- Couples the last two joints of a robot finger so that they bend alike. It runs from a pin in the segment before the first joint to a pin in the fingertip.
- Both pins are 1.5 mm hardened dowels, 25.45 mm apart.
- Datum: first pin, x toward the second, y to the palm side.
- Each joint has a bronze bush 3.6 mm across. With the finger closed, the first bush lies at (2.85, 2.4). With it straight, the second lies 2.85 mm before the second pin, at y = -2.4.
- Between a spring coil and the tip's cheek there is 0.98 mm for the thickness.
- Always pulled, never pushed: up to 250 N with the finger curled and the motor at its limit.
- 1,500 a year; open to dust and oil.

With 0.98 mm of room, a flat strip 0.8 mm thick is what fits, and a part that is only pulled cannot buckle. I laser-cut it from 301 spring strip and ream the two 1.55 mm holes.

The strip is 2.8 mm wide with round ends. Left straight, its edge at 1.4 mm would run into the bushes, which reach to within 0.6 mm of the centre line. So each end has a scoop of 2.4 mm radius, on opposite sides, which clears its bush by 0.15 mm or more.

At a hole, 250 N act on (2.8 - 1.55) x 0.8 = 1.0 mm², 250 MPa. At a scoop 1.8 mm of width is left, and its middle lies 0.5 mm off the line of pull: 174 MPa of tension and 289 of bending, 463 together. Half-hard 301 yields at about 760 MPa; soft stainless would stretch.

The model, in OpenSCAD:

```openscad
// Link. From the pin in the base segment's fork, at the origin, along x to the pin in the tip. Spring and work both pull on it.

$fn = 96;

MIDDLE_L = 25.5;
GUIDE_HOLE = 1.55;
LINK_ROOT = [-2.3, 2.9];
LINK_END = [2.95, 2.3];
LINK_W = 2.8;
LINK_T = 0.8;
LINK_SCOOP = [2.9, 2.8];
LINK_SCOOP_R = 2.4;
LINK_L = norm([LINK_END[0], MIDDLE_L + LINK_END[1]] - LINK_ROOT);

module link() {
    linear_extrude(LINK_T)
        difference() {
            hull()
                for (x = [0, LINK_L])
                    translate([x, 0]) circle(d = LINK_W);

            for (spot = [LINK_SCOOP, [LINK_L - LINK_SCOOP[0], -LINK_SCOOP[1]]])
                translate(spot) circle(LINK_SCOOP_R);

            for (x = [0, LINK_L])
                translate([x, 0]) circle(d = GUIDE_HOLE);
        }
}

link();
```
